We need 30 pistons a year for the hydraulic hoist of a vacuum coater's jar, each carrying a 40 mm steel ram through 650 mm in a honed 50 mm steel cylinder, on oil at up to 8 bar. Below a 38 mm shoulder the ram has a journal 23.92 mm across and 28 mm long, with a groove 6 mm wide and 19 mm across its root, centred 14 mm under the shoulder; a stop tube of 48 mm outside and 42 mm inside stands round the ram on the same face, and a 43 x 4 mm NBR O-ring seals the bore. The ram pushes sideways with 655 N and is swivelled 90° by hand, which must not turn the seal, and the two must stay together when the ram is held up from outside while oil is let out.

The ram has to stand on the piston, turn on it and stay attached to it. The piston is turned from CuSn12 bar, since it slides on the steel cylinder and the ram turns in it.

It is 49.92 mm across and 40 mm high. The land above the seal groove is 28.6 mm long, so the side load presses it with only 655/(49.9 × 28.6) = 0.46 MPa.

The journal turns in a greased 24 mm bore, 30 mm deep. That leaves 2 mm under its tip, so the ram rests on its shoulder. At 8 bar the thrust is 0.8 × 1,963 = 1,570 N, or 2.5 MPa on that face.

The groove's root is 43 mm across, which squeezes the 4 mm O-ring by 12.5%.

An M5 hole from the side, 14 mm below the top, takes an M5 × 8 cap screw whose tip enters the journal's groove by 2 mm and stays 0.5 mm off its root: the ram can turn but not lift out. A 10 mm screw would jam it. An 11 mm well sinks the screw's head below the sliding surface.

The model, in build123d:

```python
"""Hoist piston. The ram stands and swivels on it, in grease, so that the seal never turns. A screw's tip in the journal's groove keeps it from sinking away when the ram is held up from outside and the oil is let out. z = 0 is its underside; the ram's shoulder stands on its top, at z = 40."""

from build123d import *

X = Vector(1, 0, 0)
Z = Vector(0, 0, 1)
BORE = 50
PISTON_H = 40
PISTON_SEAL, PISTON_SEAL_Z, RAM_JOURNAL = (43, 4), 8, (24, 28)
KEEPER_DOWN = 14
KEEPER_R = 18
KEEPER_WELL = 11
ADD = Mode.ADD
CUT = Mode.SUBTRACT
ON_BASE = (Align.CENTER, Align.CENTER, Align.MIN)
ORIGIN = [(0, 0, 0)]


def aim(at, way=Z, x=None):
    """A place whose z points along way; on an upright face its y points up."""
    way = Vector(way).normalized()
    if x is None:
        x = X if abs(way.Z) > 0.999 else Z.cross(way)
    return Plane(origin=at, x_dir=x, z_dir=way).location


def outline(points, plane=Plane.XY, r=0):
    with BuildSketch(plane) as sketch:
        Polygon(*points, align=None)
        if r:
            fillet(sketch.vertices(), r)
    return sketch.sketch


def rod(d, length, places=ORIGIN, way=Z, mode=ADD):
    with Locations(*[aim(p, way) for p in places]):
        Cylinder(d / 2, length, align=ON_BASE, mode=mode)


def drill(d, depth, places=ORIGIN, way=Z):
    rod(d, depth, places, way, CUT)


def turn(profile, place=Location(), mode=ADD):
    """Revolves (r, z) points about the z axis of place."""
    plane = Plane(place)
    revolve(outline(profile, Plane(place * Plane.XZ.location)), Axis(plane.origin, plane.z_dir), mode=mode)


def ring(outer, inner, zs, mode=ADD):
    turn([(inner / 2, zs[0]), (outer / 2, zs[0]), (outer / 2, zs[1]), (inner / 2, zs[1])], mode=mode)


def shaft_groove(seal, z):
    bore, cord = seal
    ring(bore + 3 * cord, bore, (z - 0.65 * cord, z + 0.65 * cord), CUT)


journal, length = RAM_JOURNAL
with BuildPart() as part:
    rod(BORE - 0.08, PISTON_H)
    drill(journal, length + 2, [Z * PISTON_H], -Z)
    chamfer(part.edges().filter_by(GeomType.CIRCLE).group_by(Axis.Z)[0] + part.edges().filter_by(GeomType.CIRCLE).group_by(Axis.Z)[-1], 0.8)
    shaft_groove(PISTON_SEAL, PISTON_SEAL_Z)
    drill(5, BORE, [Z * (PISTON_H - KEEPER_DOWN)], X)
    drill(KEEPER_WELL, BORE, [(KEEPER_R, 0, PISTON_H - KEEPER_DOWN)], X)

result = part.part
```
